Inside each robot wheel, something has to keep two roller-carrying discs 46 mm apart and concentric. That is this part, 80 a year.

Measure from the wheel axis and the inner face of the inboard disc. Both discs are 2 mm thick with a 25 mm bore. Three M5 screws, evenly spaced on a 47.5 mm circle, run through everything into the hub and are tightened to about 2 kN each. The hub's pilot, 21.9 mm in diameter, comes through the inboard disc, reaches 2 mm beyond it and must centre this part. A washer 18 mm across and an M4 screw head sit on the pilot's end, and a hex key has to reach that screw from the outboard side.

The rollers come within 31 mm of the axis. The wheel carries 90 N and 1.6 N m.

The screws clamp the wheel together, so this is a block in compression. It is turned from aluminium 6061-T6 bar. Acetal would be lighter, and total clamping of 6 kN on about 1,820 mm² of end face is 3.3 MPa on average, which would not crush it, but acetal would not keep the screws tight. At 2 kN each screw is stretched by about 0.03 mm and an acetal block would be squeezed by 3.3 / 2,800 × 46 = 0.05 mm. Acetal shrinks about 0.0001 per °C more than the steel screws, so 20 °C of cooling would take up 46 × 0.0001 × 20 = 0.09 mm: all the clamping would be gone and the discs loose. Creep would bring that on sooner.

In aluminium the same cooling takes up only 0.01 mm, about a third of the clamping. The price is weight: the part comes to about 250 g, 120 g more than in acetal.

The outside diameter is 56 mm, which leaves 3 mm to the rollers. That puts only 1.5 mm of wall outside the 5.5 mm screw holes, acceptable because the screws press lengthwise.

A spigot on each end, 24.8 mm across and 1.8 mm high, centres its disc. It is shorter than the disc is thick, so it never holds the clamped faces apart. The 22 mm bore runs right through: one end fits the hub's pilot, and the rest clears the washer and lets the key in.

CAD program (CadQuery, mm):

```python
"""Wheel spacer, aluminium 6061-T6: acetal would let the screws go slack in the cold."""

import math
import cadquery as cq

CLEAR = {2.5: 2.7, 3: 3.4, 4: 4.5, 5: 5.5, 6: 6.6}
LEAD_IN = 0.5
WHEEL_W = 50
WHEEL_BORE, DISC_BORE, BOLT_CIRCLE = 22, 25, 47.5
SPACER_D, SPACER_SPIGOT = 56, (DISC_BORE - 0.2, 1.8)  # a spigot centres each disc
DISC_T = 2


def polar(radius, angle):
    return radius * math.cos(math.radians(angle)), radius * math.sin(math.radians(angle))


def turned(points):
    """A profile of (radius, z) revolved about Z."""
    return cq.Workplane("XZ").polyline(points).close().revolve(360, (0, 0, 0), (0, 1, 0))


WHEEL_HOLES = [polar(BOLT_CIRCLE / 2, 60 * k) for k in range(6)]
WHEEL_BOLTS = WHEEL_HOLES[::2]
SPACER_L = WHEEL_W - 2 * DISC_T
SPACER_END = [(SPACER_SPIGOT[0] / 2 - 0.3, -SPACER_SPIGOT[1]), (SPACER_SPIGOT[0] / 2, 0.3 - SPACER_SPIGOT[1]), (SPACER_SPIGOT[0] / 2, 0),
              (SPACER_D / 2 - LEAD_IN, 0), (SPACER_D / 2, LEAD_IN)]


def make_wheel_spacer():
    end = [(WHEEL_BORE / 2, -SPACER_SPIGOT[1]), *SPACER_END]
    return (
        turned(end + [(r, SPACER_L - z) for r, z in reversed(end)])
        .copyWorkplane(cq.Workplane("XY", origin=(0, 0, SPACER_L)))
        .pushPoints(WHEEL_BOLTS)
        .hole(CLEAR[5])
    )


result = make_wheel_spacer()
```
